Half of a toy rover's gearbox housing. x runs left from the joint with the other half, y rearwards and z up from the rear axle.

- Frame beams stand at x = 13.6 mm; the floor is at z = −25 mm.
- Frame pins (5.08 mm, with a 3 mm bore right through, for the set's 5 mm hole with 6.2 × 0.9 mm seats) enter one 9 mm cell deep at y, z = −36, 9; −63, 18; −72, 0; −72, 36.
- Output hub: 7.3 mm, turning, at y = 0, to x = 13.3 mm. Its gear's radius is 10.0 mm.
- The set's 4.8 mm cross axle can plug in from outside at y = 0, z = 9, 2.8 mm deep.
- Steel gear pins, 2 mm, reach x = 11 at y = −49.2, −37.2, −25.2 and −13.2, z = 0. Their gears end at x = 6.0, 2.9, 5.5 and 8.1; largest radius 9.7 mm. Side load: 30 N.
- Motor: flat at x = 4.05, centred on y = −49.2, z = 15.5 to 40.5.
- Two 1.4 mm wires leave forward at z = 27 and must resist a tug.
- The other half has 1.7 mm pilot holes at y, z = −19.2, −9.8; −63, −6.2; −66, 43.2.
- Keep grit out; survive parcel drops. 100,000 a year.

Drops with a motor inside call for a tough plastic, so the half is polycarbonate with a 1.5 mm wall. It is 13.4 mm deep, 0.2 mm short of the beams, and drafted 0.6° from its rim, where the mould parts.

Bosses rise from the side wall to 0.15 mm short of each gear, which limits end float. Their bores are blind, which shuts the pins in, and drafted: they fit the pins at the blind end, but stand 0.04 to 0.10 mm clear all round at the mouth. So the pins bear at their ends, 22 mm apart, and 30 N in the middle bends them 30 × 22³ / (48 × 210,000 × 0.785) = 0.04 mm, which the teeth can take. The output hub turns in a plain 7.5 mm bore, and the wall curves round its gear to close the tail.

Two ribs stop 0.03 mm from the motor's flat. At the front, a jaw reaches to x = 0.5 mm; with its twin opposite, it squeezes the 1.4 mm wires to 1 mm.

Four barrels hold the set's pin holes. Left whole, three of their inner seats would lock the part on its mould's core: they would run behind the front wall by 0.25 mm at y = −72 (both holes), and behind the roof by 0.35 mm at y = −36. So these seats end flat, at y = −74.8 and z = 12.03. The pins' barbs point up and down and reach 2.88 mm from the axis, so they clear the flats.

The core forms the inner seats, so the barrels stay open inside, and the frame pins' 3 mm bores lead straight to the gears. The pins' designer is asked for a 1 mm web across the bore at their collar; until the pins have it, grit isn't kept out. Even then, dust finer than the 0.2 mm gap at the beams can creep in along the holes' notches.
 Three 2.2 mm tapping screws pass through to the pilots, their heads sunk 4.2 mm.

The part in CadQuery (millimetres):

```python
"""Motor case left."""

import math
import cadquery as cq

PITCH = 9
GAP = 0.1  # a piece ends this far inside its grid cell
WIDTH = PITCH - 2 * GAP
DRAFT, OPEN_DRAFT = 0.6, 2  # on faces that fit, and in seats and pockets
LEAN = math.tan(math.radians(DRAFT))
HOLE_D, NOTCH = 5, (6, 1.5)
SEAT_D, SEAT_NOTCH, SEAT_DEPTH = 6.2, (6.8, 2.6), 0.9
AXLE_D, AXLE_ARM = 4.8, 1.8
CROSS_PLAY = 0.03  # a side: an axle slides in a cross hole, whose flanks take the torque
LEAD_IN = 0.4
CASE_HALF, CASE_WALL = 1.5 * PITCH - GAP, 1.5
CASE_FRONT, CASE_R, TOWER_REAR, TOWER_TOP = -76.4, 12, -37.3, 46.8
CASE_SOCKETS = [(-4 * PITCH, PITCH), (-7 * PITCH, 2 * PITCH), (-8 * PITCH, 0), (-8 * PITCH, 4 * PITCH)]
CASE_SCREWS = [(-19.2, -9.8), (-63, -6.2), (-66, 43.2)]
SOCKET_D, EYE_DEPTH, CASE_SCREW_SUNK = 7.3, 3.8, 4.2
SEAT_FRONT, SEAT_ROOF = -74.8, 12.03  # y and z where inner seats end flat, so that the core draws out past front wall and roof
LEAD_Z, LEAD_JAW, LEAD_PINCH = 27, 2, 1  # the case's screws draw two jaws this close on the lead
TRAIN_MODULE = 0.6
TRAIN_PINION, TRAIN_WHEEL, OUTPUT_TEETH = 12, 28, 32
OUTPUT_FACE = 4.5
GEAR_STEP = 2.6
FIRST_FACE = -4.2
GEAR_PIN_D = 2
GEAR_PIN_LENGTH = 22
GEAR_BOSS_D = 4.1
OUTPUT_HUB_D = 7.3
LAST_CENTRE = TRAIN_MODULE * (TRAIN_PINION + OUTPUT_TEETH) / 2
STAGE_CENTRE = TRAIN_MODULE * (TRAIN_PINION + TRAIN_WHEEL) / 2
GEAR_PINS = [-LAST_CENTRE - k * STAGE_CENTRE for k in (3, 2, 1, 0)]  # crown wheel, then the three compound gears
MOTOR_X, MOTOR_Y, MOTOR_Z = -3.5, GEAR_PINS[0], 15.5
CROWN_NOSE = 6  # its long hub keeps it square on its pin
GEAR_FLOAT = 0.15
MOTOR_FLATS = 15.1
SCREW_CLEAR = 2.5
SCREW_HEAD = 4.2
LEAD_D = 1.4


def core_pin(x, at, d, depth, way=1):
    """A drafted round of diameter d at x, which narrows as it reaches along x."""
    return cq.Solid.makeCone(d / 2, d / 2 - depth * LEAN, depth, cq.Vector(x, *at), cq.Vector(way, 0, 0))


def pillar(at, d, tip):
    """A drafted boss from the case half's side wall in to x = tip."""
    length = CASE_HALF - 1 - tip
    return cq.Solid.makeCone(d / 2, d / 2 + length * LEAN, length, cq.Vector(tip, *at), cq.Vector(1, 0, 0))


def pin_hole():
    """A notched hole along x, with a seat for a collar or barb at each mouth."""
    mouth = cq.Workplane("XY", origin=(0, 0, -WIDTH / 2))
    half = (
        mouth.circle((HOLE_D + WIDTH * LEAN) / 2).extrude(WIDTH / 2, taper=DRAFT)
        .union(mouth.slot2D(*NOTCH).extrude(WIDTH / 2, taper=DRAFT))
        .union(mouth.circle(SEAT_D / 2).extrude(SEAT_DEPTH, taper=OPEN_DRAFT))
        .union(mouth.slot2D(*SEAT_NOTCH).extrude(SEAT_DEPTH, taper=OPEN_DRAFT))
    )
    return half.union(half.mirror("XY")).rotate((0, 0, 0), (0, 1, 0), 90)


def case_body(inset=0.0):
    """Trunk, tower and eye, drawn with draft from the parting out to one side."""
    low, front, top, rear = CASE_R - inset, CASE_FRONT + inset, TOWER_TOP - inset, TOWER_REAR - inset
    step, ramp = low + 1.6, TOWER_REAR + 5.5 - inset / 4  # room for a socket behind the tower
    height = CASE_HALF - inset
    trunk = (
        cq.Workplane("YZ")
        .moveTo(0, -low)
        .threePointArc((low, 0), (0, low))
        .lineTo(rear - 5, low)
        .lineTo(rear - 5, -low)
        .close()
        .extrude(height, taper=DRAFT)
    )
    tower = (
        cq.Workplane("YZ", origin=(0, (front + rear) / 2, (top - low) / 2))
        .placeSketch(cq.Sketch().rect(rear - front, top + low).vertices().fillet(2.5 - inset))
        .extrude(height, taper=DRAFT)
    )
    shoulder = (
        cq.Workplane("YZ")
        .polyline([(rear - 2, 0), (ramp + 4, 0), (ramp + 4, step - 2.2), (ramp, step), (rear - 2, step)])
        .close()
        .extrude(height, taper=DRAFT)
    )
    body = trunk.union(tower).union(shoulder)
    body = body.union(core_pin(0, (0, PITCH), WIDTH - 2 * inset, height))
    if not inset:
        body = body.union(core_pin(0, CASE_SCREWS[0], 7, height))
    return body


def gear_bosses():
    """A boss for each gear's pin, which ends just short of its hub."""
    faces = [FIRST_FACE + k * GEAR_STEP for k in range(3)]
    tips = [x + GEAR_FLOAT for x in (CROWN_NOSE, *[face + GEAR_STEP + OUTPUT_FACE for face in faces])]
    return [pillar((y, 0), GEAR_BOSS_D, tip) for y, tip in zip(GEAR_PINS, tips)]


def case_room():
    """The hollow of the case half, less its bosses and the motor's cradle."""
    inner, can_flat = CASE_HALF - CASE_WALL, MOTOR_X + MOTOR_FLATS / 2 + 0.03
    room = (
        case_body(CASE_WALL)
        .union(cq.Workplane("XY", origin=(0, CASE_FRONT, LEAD_Z)).box(LEAD_D + GAP, 3 * CASE_WALL, 2 * LEAD_D + 0.4))
        .union(cq.Workplane("XY", origin=(-5, 0, 0)).box(10, 200, 200))
    )
    bosses = [pillar(at, SOCKET_D, CASE_HALF - WIDTH) for at in CASE_SOCKETS]
    bosses.append(pillar((0, PITCH), SOCKET_D, CASE_HALF - EYE_DEPTH - 1.2))
    bosses += [pillar(at, 4.5, 0) for at in CASE_SCREWS]
    bosses += [pillar(at, 6.4, inner - CASE_SCREW_SUNK) for at in CASE_SCREWS]
    for boss in bosses + gear_bosses():
        room = room.cut(boss)
    # a jaw of the lead's clamp
    jaw = (
        cq.Workplane("YZ", origin=(inner + 0.2, CASE_FRONT + CASE_WALL, LEAD_Z))
        .rect(2 * LEAD_JAW, 2 * LEAD_D + 1)
        .extrude(LEAD_PINCH / 2 - inner - 0.2, taper=DRAFT)
    )
    room = room.cut(jaw)
    # ribs on the can's flats
    for z in (MOTOR_Z + 4, MOTOR_Z + 15):
        rib = (
            cq.Workplane("YZ", origin=(inner + 0.2, MOTOR_Y, z))
            .rect(10, 1.1)
            .extrude(can_flat - inner - 0.2, taper=DRAFT)
        )
        room = room.cut(rib)
    return room


def case_bores():
    """Holes that open into the case half: blind ones that shut the gear pins in, and those of the screws."""
    pin_depth, screw_depth = GEAR_PIN_LENGTH / 2 + 0.2, CASE_HALF - CASE_WALL - 0.5
    pins = [
        core_pin(-2, (y, 0), GEAR_PIN_D + 0.02 + 2 * (pin_depth + 2) * LEAN, pin_depth + 2)
        for y in GEAR_PINS
    ]
    return pins + [core_pin(0, at, SCREW_CLEAR + 0.1, screw_depth) for at in CASE_SCREWS]


def case_outside():
    body = case_body()
    # flat ends of the inner seats
    front_end = (
        cq.Workplane("YZ", origin=(PITCH / 2, SEAT_FRONT - 0.5, 2 * PITCH))
        .rect(1, 6 * PITCH)
        .extrude(SEAT_DEPTH + 2 * GAP, taper=-DRAFT)
    )
    roof_end = (
        cq.Workplane("YZ", origin=(PITCH / 2, -4 * PITCH, SEAT_ROOF + 0.5))
        .rect(PITCH, 1)
        .extrude(SEAT_DEPTH + 2 * GAP, taper=-DRAFT)
    )
    hole = pin_hole()
    for at in CASE_SOCKETS:
        body = body.cut(hole.translate((PITCH, *at)).cut(front_end).cut(roof_end))
    # a blind cross hole with a lead-in
    eye = cq.Workplane("YZ", origin=(CASE_HALF, 0, PITCH))
    for sides in ((AXLE_D, AXLE_ARM), (AXLE_ARM, AXLE_D)):
        wide, high = (s + 2 * CROSS_PLAY for s in sides)
        body = body.cut(eye.rect(wide, high).extrude(1 - EYE_DEPTH))
        body = body.cut(
            eye.rect(wide + LEAD_IN, high + LEAD_IN).extrude(-LEAD_IN, taper=math.degrees(math.atan(0.5)))
        )
    body = body.cut(cq.Workplane("YZ").circle(OUTPUT_HUB_D / 2 + 0.1).extrude(CASE_HALF, both=True))
    for at in CASE_SCREWS:
        body = body.cut(core_pin(CASE_HALF, at, SCREW_HEAD + 0.4, CASE_SCREW_SUNK, way=-1))
    return body


half = case_outside().cut(case_room())
for bore in case_bores():
    half = half.cut(bore)

result = half
```
